An air bellows lies along a cloth tape on the back of a finger. At each of its two ends a foot ties it to the tape. Datum: bellows axis, at the middle of the clamping band; x toward the end, z up, mm.
- Tape: its face is at z -12; the foot is sewn on while the tape is flat. Toward the bellows the tape must be free to bend from x -8.
- Neck: 12 across, x ±3.5. Folds of 18.2 follow it.
- Band: 7 wide; its legs stand 6.05 to either side, with 0.5 catches that hook under the foot at z -8.6.
- End cap: 17.2 across, domed from x 3.5 to 7. It pushes outward with 23 N and must drop in from above.
- The bellows must be replaceable; the seam stays.
- 200,000 a year, ten in each glove.

Ten to a glove means a plain two-plate mould, so nothing may need a slide. The catches want an undercut. I put windows through the flange below the two ledges, and the steel reaches them from underneath. PA6 is tough enough for the snapping and the needle.

The flange is 19 × 17 × 1.2 mm, with four 1.4 mm holes for bar tacks. It ends at x -7.5, so the tape can bend right beside it. The folds clear it by 1.7 mm.

A hollow saddle with 1.5 mm walls cradles the neck. Beyond it stand two heels, cut to the shape of the cap's dome. They take the 23 N, so the thrust goes into the foot and the tape and not into the band. Each heel is 1.7 mm thick and 5.3 mm long at its root. A ramp on the end of the saddle, 52° from the vertical, leads the cap down into place against them.

The model, in CadQuery:

```python
"""End foot."""

import math

import cadquery as cq

NECK_R = 6
BAND_W = 7
LIFT = 12  # centre line above the tape
CATCH_Z = -8.6
CATCH = 0.5
FLANGE_L, FLANGE_W, FLANGE_T, FLANGE_R, TAIL_L = 15, 17, 1.2, 3, 11.5  # an end foot runs on so far from the middle of its band
NEEDLE_D, NEEDLE_EDGE, NEEDLE_Y = 1.4, 2, 4.6  # a bar tack runs from each hole over the flange's edge
SADDLE_L, SADDLE_Z, SADDLE_WALL, HEEL_L, RAMP = 6.8, -4.5, 1.5, 7.7, 52
CAP_R = 8.6
CAP_RIM = 0.8
CAP_DOME = 3.5


def block(x0, x1, y0, y1, z0, z1):
    return cq.Workplane("XY", origin=(x0, y0, z0)).box(x1 - x0, y1 - y0, z1 - z0, centered=False)


def cap_head():
    """The dome beyond the last band."""
    back, top = BAND_W / 2, BAND_W / 2 + CAP_DOME
    return (
        cq.Workplane("XY")
        .moveTo(top, 4)
        .lineTo(top, 0)
        .lineTo(back, 0)
        .lineTo(back, CAP_R)
        .lineTo(back + CAP_RIM, CAP_R)
        .radiusArc((top, 4), 6)
        .close()
        .revolve(360, (0, 0, 0), (1, 0, 0))
    )


STEM_HALF = NECK_R - CATCH - 0.1


def ledge_windows():
    """Through the flange, under the two ledges."""
    return [block(-SADDLE_L / 2, SADDLE_L / 2, y, y + 1.1, -LIFT, CATCH_Z) for y in (STEM_HALF, -STEM_HALF - 1.1)]


def saddle_coring():
    x, y = SADDLE_L / 2 - SADDLE_WALL, STEM_HALF - SADDLE_WALL
    return rib(-x, x, -y, y, -LIFT, SADDLE_Z)


def rib(x0, x1, y0, y1, z_root, z_tip, draft=0.6):
    """These sizes at its root, with draft."""
    return (
        cq.Workplane("XY", origin=((x0 + x1) / 2, (y0 + y1) / 2, z_root))
        .rect(abs(x1 - x0), abs(y1 - y0))
        .extrude(z_tip - z_root, taper=draft)
    )


front, deck = TAIL_L, FLANGE_T - LIFT

flange = block(-FLANGE_L / 2, front, -FLANGE_W / 2, FLANGE_W / 2, -LIFT, deck).edges("|Z").fillet(FLANGE_R)
needle_holes = (
    cq.Workplane("XY", origin=(0, 0, -LIFT))
    .pushPoints([(x, y) for x in (NEEDLE_EDGE - FLANGE_L / 2, front - NEEDLE_EDGE) for y in (-NEEDLE_Y, NEEDLE_Y)])
    .circle(NEEDLE_D / 2)
    .extrude(FLANGE_T)
)

saddle = (
    cq.Workplane("XY", origin=(0, 0, deck))
    .rect(SADDLE_L, 2 * NECK_R)
    .workplane(offset=CATCH_Z + 0.6 - deck)
    .rect(SADDLE_L - 0.06, 2 * NECK_R)
    .workplane(offset=SADDLE_Z - CATCH_Z - 0.6)
    .rect(SADDLE_L - 0.14, 2 * (NECK_R - 0.9))
    .loft(ruled=True)
)
neck = cq.Workplane("YZ", origin=(-BAND_W / 2, 0, 0)).circle(NECK_R).extrude(BAND_W)

part = flange.cut(needle_holes).union(saddle).cut(neck).cut(saddle_coring())
for window in ledge_windows():
    part = part.cut(window)

for side in (-1, 1):
    part = part.union(
        rib(SADDLE_L / 2 - 1, HEEL_L, side * (STEM_HALF - 0.4), side * (STEM_HALF - 0.6 - SADDLE_WALL), deck, SADDLE_Z - 0.2)
    )

ramp_end = cq.Wire.makeCircle(CAP_R + 0.2, cq.Vector(BAND_W / 2 + 0.1, 0, 0), cq.Vector(1, 0, 0))
ramp_way = cq.Vector(-math.sin(math.radians(RAMP)), 0, math.cos(math.radians(RAMP)))
ramp = cq.Solid.extrudeLinear(cq.Face.makeFromWires(ramp_end), ramp_way * CAP_R)

result = part.cut(cap_head()).cut(cq.Workplane(obj=ramp))
```
